- Joins the air line of a pressurised reagent bottle to two changeover valves, a pressure gauge and a relief valve.
- Seat: an upright 1.52 mm steel wall with two 3.4 mm holes, 14 mm apart in a level line. Datum: midway between them, on the wall's face. "Left" is as seen from the instrument's front.
- Bottle port: M5 stub 5 mm long, screwed in from the left through a 14 mm hole in a side sheet. Its axis is 19 mm off the wall, level with the datum. The sheet's inner face is 24.8 mm left of the datum.
- Relief valve: M5 stub 4 mm long, pointing right, 13 mm long outside. A grommet begins 38.5 mm right of the datum.
- Three hose barbs, M5 stubs 4 mm long, 8.1 mm across corners, pointing down.
- Air at up to 1 bar, 10 to 40 °C.
- 500 a year.

Five fittings must share one airway, and two of them face opposite ways. One 4.2 mm gallery, drilled from end to end 19 mm off the wall, serves both; three ports rise into it from below. No cross-hole needs a plug, and 4.2 mm is also the tapping size for M5.

I mill the block from aluminium 6061-T6, which takes M5 threads directly, and anodise it. It is 46 x 27 x 16 mm. At that length it stays 1.8 mm clear of the side sheet, and the relief valve's end stays 2.5 mm clear of the grommet.

The ports are 14 mm apart, so 5.9 mm remains between the barbs' corners. The outer ports begin 6.9 mm from the ends. The bottle port's 5 mm stub therefore stops 1.9 mm short of the nearest one and can't cover it.

Two M3 threads in the back take screws from inside the wall. They are drilled 7.5 mm deep, which leaves 9.4 mm of metal before the gallery.

The model, in CadQuery:

```python
"""Air block."""

import cadquery as cq

PITCH = {2.5: 0.45, 3: 0.5, 4: 0.7, 5: 0.8, 6: 1}
GALLERY_Y, AIR_BLOCK_L, AIR_PORTS, AIR_BLOCK_HOLES = 19, 46, (-14, 0, 14), (-7, 7)


def tapped(body, points, d, depth):
    """Blind threads, drilled three pitches deeper."""
    front = cq.Workplane("XZ").pushPoints(points)
    thread = front.circle(d / 2).extrude(-depth)
    drill = front.circle((d - PITCH[d]) / 2).extrude(-(depth + 3 * PITCH[d]))
    return body.cut(thread).cut(drill)


half = AIR_BLOCK_L / 2
body = cq.Workplane("XY").box(AIR_BLOCK_L, GALLERY_Y + 8, 16, centered=(True, False, True))

body = body.cut(
    cq.Workplane("YZ", origin=(-half, GALLERY_Y, 0)).circle(4.2 / 2).extrude(AIR_BLOCK_L)
)
for s in (-1, 1):
    body = body.cut(
        cq.Workplane("YZ", origin=(s * half, GALLERY_Y, 0)).circle(5 / 2).extrude(-s * 5.5)
    )

ports = cq.Workplane("XY", origin=(0, 0, -8)).pushPoints([(x, GALLERY_Y) for x in AIR_PORTS])
body = body.cut(ports.circle(4.2 / 2).extrude(8))
body = body.cut(ports.circle(5 / 2).extrude(5))

body = tapped(body, [(x, 0) for x in AIR_BLOCK_HOLES], 3, 6)

result = body
```
